Needed: a bearer that carries one side of a diesel engine in a flat welded frame, two to a machine, 400 a year.

- It runs between two cross members. Their facing sides are 745 mm apart; both are 50 mm high with level tops.
- Two round rubber mounts, 50 mm across, stand on it at 400 and 645 mm from the front member. Each has an M10 stud that points down 20 mm. The mounts' seats are level with the members' tops.
- The body turns close above the tracks, so nothing may hang below the members.
- Engine and pumps weigh 200 kg. At 3 g one bearer takes 2.9 kN, at worst all on the mount at 400 mm.
- Mounts must be replaceable from above.
- Mud, oil and pressure washing.

With 2.9 kN at 400 mm of a 745 mm span, the bending moment is 537 N m. A 50 x 50 x 4 mm tube in S235 sees about 70 MPa, counted through the mount's hole. It also fills exactly the height of the cross members, so the top is flush and nothing hangs below.

The tube is sawn square to 745 mm and welded in at both ends, which closes it. No nut can then be held inside, and a 4 mm wall gives an M10 thread less than three turns. So each mount gets a 13 mm hole for a blind rivet nut that is set from above after painting. A 15 mm countersink takes the nut's head, and the rubber mount sits flat on the tube. The stud's 20 mm fit inside the 42 mm of free height.

Both holes are on the centreline, so the left and right bearers are the same part.

The part in CadQuery (millimetres):

```python
"""Engine bearer. x runs to the rear, and the front member's rear face is at x = -1150; z = 0 is the tube's mid-height, 25 below the members' tops."""

import cadquery as cq

RIVET_NUT = {4: (6, 7, 4.7, 4.5, 8), 6: (9, 11, 7.2, 6.5, 11.5), 8: (11, 13, 9, 8, 14), 10: (13, 15, 11, 10, 16.5)}  # hole, head, neck, thread length, length when set
RAIL = (50, 50, 4)
MEMBER_XS = (-1175, -380, -235, 235, 460)
FOOT_XS = (-750, -505)


def box_section(width, height, wall, start, end):
    """Hollow section to EN 10219."""
    plane = cq.Workplane("YZ", origin=(start, 0, 0))
    outer = plane.rect(width, height).extrude(end - start).edges("|X").fillet(2 * wall)
    inner = plane.rect(width - 2 * wall, height - 2 * wall).extrude(end - start).edges("|X").fillet(wall)
    return outer.cut(inner)


def sunk_holes(body, sizes, points, wall):
    """Holes (diameter, head) with a 90 degree countersink, through one wall."""
    hole, head = sizes[:2]
    return (
        body.faces(">Z")
        .workplane(origin=(0, 0, 0))
        .pushPoints(points)
        .cskHole(hole, head, 90, depth=wall + 1)
    )


def make_engine_bearer():
    start, end = MEMBER_XS[0] + RAIL[0] / 2, MEMBER_XS[1] - RAIL[0] / 2
    bearer = box_section(*RAIL, start, end)
    return sunk_holes(bearer, RIVET_NUT[10], [(x, 0) for x in FOOT_XS], RAIL[2])


result = make_engine_bearer()
```
